Design the bottom plate of a quadcopter's box frame. From the plate's centre, with y toward the tail:

- two arms, 12 mm wide, lie across it at y ±180, and two rails, 6 mm wide, along it at x ±42;
- it is glued to both arms and, along their whole length, to both rails;
- the arms have pilot holes at (±32, ±180) for 2 mm screws with 4 mm, 90° heads, driven from below;
- a receiver, 40 mm in x by 26 mm in y, is stuck underneath at (0, 173);
- a 100 g camera is strapped under the centre.

The plate must stiffen the box against 0.9 N m of twist between the arms. Once it is on, the builder still has to thread leads, ties and a strap inside the box by hand, along its whole length. Low weight matters. Two a year, for dry use.

Twist loads this plate in shear, which diagonal braces carry well, so it can be opened up without giving up the box. Five bays of 64 mm each hold a cross of 10 mm braces running from rail to rail. The windows take out about 40% of the area, and the larger ones, about 64 x 50 mm, let fingers in. Their corners are rounded to 3 mm so that cracks don't start there.

It is laser-cut from 2 mm plywood, laid on the bias: the braces run at 37° to the arms, so grain at 45° nearly follows them.

With an odd number of bays, a crossing falls at the centre, where the camera's strap needs wood. The solid ends are 26 mm long, enough for the arm joint and the receiver. The outline, 90 x 372 mm, is flush with the frame, and countersinks keep the screw heads out of the way below.

CAD program (CadQuery, mm):

```python
"""Belly plate."""

from math import atan2, degrees, hypot
import cadquery as cq

WHEELBASE = 360  # between the arms
ARM = 12
EDGE_R = 1  # outer corners of the plate
PLY, DECK_W = 2, 90
DECK_L = WHEELBASE + ARM
RAIL_W = 6
RAIL_X = (DECK_W - RAIL_W) / 2
WOOD_HEAD = 4
WOOD_CLEAR = 2.2
BELLY_SCREW_X = 32
BAY_W, BAY_L, BAYS, BRACE_W, BAY_R = 72, 64, 5, 10, 3  # crossed braces of the belly plate
BELLY_SCREWS = [(x * BELLY_SCREW_X, y * WHEELBASE / 2) for y in (-1, 1) for x in (-1, 1)]


def belly_blank():
    """A lattice that closes the box against twist; its braces run from rail to rail, and fingers reach between them."""
    slant = degrees(atan2(BAY_L, 2 * RAIL_X))
    brace = cq.Workplane("XY").rect(hypot(BAY_L, 2 * RAIL_X), BRACE_W).extrude(PLY)
    windows = cq.Workplane("XY").rect(BAY_W, BAYS * BAY_L).extrude(PLY)
    for bay in range(BAYS):
        y = (bay - (BAYS - 1) / 2) * BAY_L
        for way in (-1, 1):
            windows = windows.cut(brace.rotate((0, 0, 0), (0, 0, 1), way * slant).translate((0, y, 0)))
    windows = windows.edges("|Z").fillet(BAY_R)
    blank = cq.Workplane("XY").rect(DECK_W, DECK_L).extrude(PLY).edges("|Z").fillet(EDGE_R)
    return blank.cut(windows)


plate = (
    belly_blank()
    .faces("<Z")
    .workplane(origin=(0, 0, 0))
    .pushPoints(BELLY_SCREWS)
    .cskHole(WOOD_CLEAR, WOOD_HEAD, 90)
)

result = plate
```
